- Job: close the front of a pet camera robot and hide its night-vision LEDs and range sensor, which work in infrared. The camera itself needs visible light.
- Datum: centre of the 95.9 mm ball, z along the lens axis, y up.
- Shell opening: cone of 18° half-angle from the datum, its axis 7° below the lens axis. A ledge at 46.7 mm radius runs inward to 16°.
- The outside should continue the ball.
- Lens: barrel 13.4 mm across with a mouth of 10.8 mm, front at z = 46.1, glass 10 mm, view 107°. The shell must lift off over it with the window in place.
- A soft boot presses on the inner face round y = -11.3.
- Indoor use, wiped by hand; 50,000 a year.

Infrared has to pass while the electronics stay hidden, so I use black infrared-passing polycarbonate, injection moulded in a polished tool. It would blind the camera by day, hence a hole on the lens axis.

The hole is 12.8 mm across, wider than the glass but narrower than the barrel. The lens stays behind the window, so the shell can lift away with it. Toward the front the hole opens to 14.5 mm over 0.6 mm of depth. That slope is about 55° from the axis, wider than the 53.5° half view. Its inner edge sets the size of the hole: light leaving the rim of the barrel's mouth at 53.5° is 6.34 mm from the axis there, and the hole's edge stands at 6.4 mm. The edge of an 11.6 mm hole would stand at 5.8 mm, about 0.5 mm inside that light, and could shade the corners of the picture.

The window is a 1.2 mm spherical skin, flush with the ball and leaving 0.05 mm for glue on the ledge. Its edge is a 17.8° cone, which leaves about 0.17 mm all round. The gate sits on this edge and is cut flush before gluing, so both optical faces stay clean.

CAD program (FreeCAD, mm):

```python
"""Camera window. Origin in the ball's centre, z along the lens axis, y up; the window's own centre lies 7 degrees below that axis."""

import FreeCAD as App
import Part
from FreeCAD import Vector
from math import cos, radians, sin, sqrt, tan

BALL_R = 95.9 / 2
SEAM_TILT = 14  # slope of the joint between the shell's halves, low at the front; it cancels out here
PANEL_GAP = 0.2
WINDOW_ANGLE = 18
WINDOW_T = 1.2
LENS_RISE, BEZEL_D, LENS_HOLE_D = SEAM_TILT + 7, 14.5, 12.8  # clear of the view from the rim of the barrel's mouth
FAR = 60


def lean(height, draft):
    return abs(height) * tan(radians(draft))


def on_ball(r, angle):
    """The point of the xz plane at radius r, so many degrees from the lens axis."""
    return Vector(r * sin(radians(angle)), 0, r * cos(radians(angle)))


def beam(rise, angle):
    """A cone that opens from the ball's centre, its axis so many degrees from -y toward +z; angle is half its opening."""
    cone = Part.makeCone(lean(FAR / 2, angle), lean(FAR, angle), FAR / 2, Vector(0, 0, FAR / 2))
    return cone.rotated(Vector(0, 0, 0), Vector(1, 0, 0), 90 - rise)


# the lens looks through a chamfered bezel
front = sqrt(BALL_R**2 - (BEZEL_D / 2) ** 2)
inner_r = BALL_R - WINDOW_T
back = sqrt(inner_r**2 - (LENS_HOLE_D / 2) ** 2)
hole_back = Vector(LENS_HOLE_D / 2, 0, back)
hole_front = Vector(LENS_HOLE_D / 2, 0, front - 0.6)
bezel_rim = Vector(BEZEL_D / 2, 0, front)

# section of the ball's wall, from the lens hole to beyond the window's edge
outline = Part.Wire([
    Part.LineSegment(hole_back, hole_front).toShape(),
    Part.LineSegment(hole_front, bezel_rim).toShape(),
    Part.Arc(bezel_rim, on_ball(BALL_R, 20), on_ball(BALL_R, 30)).toShape(),
    Part.LineSegment(on_ball(BALL_R, 30), on_ball(inner_r, 30)).toShape(),
    Part.Arc(on_ball(inner_r, 30), on_ball(inner_r, 20), hole_back).toShape(),
])
wall = Part.Face(outline).revolve(Vector(0, 0, 0), Vector(0, 0, 1), 360)
wall = Part.makeSolid(wall.Shells[0])

window = wall.common(beam(90 + SEAM_TILT - LENS_RISE, WINDOW_ANGLE - PANEL_GAP))

result = window
Part.show(result)
```
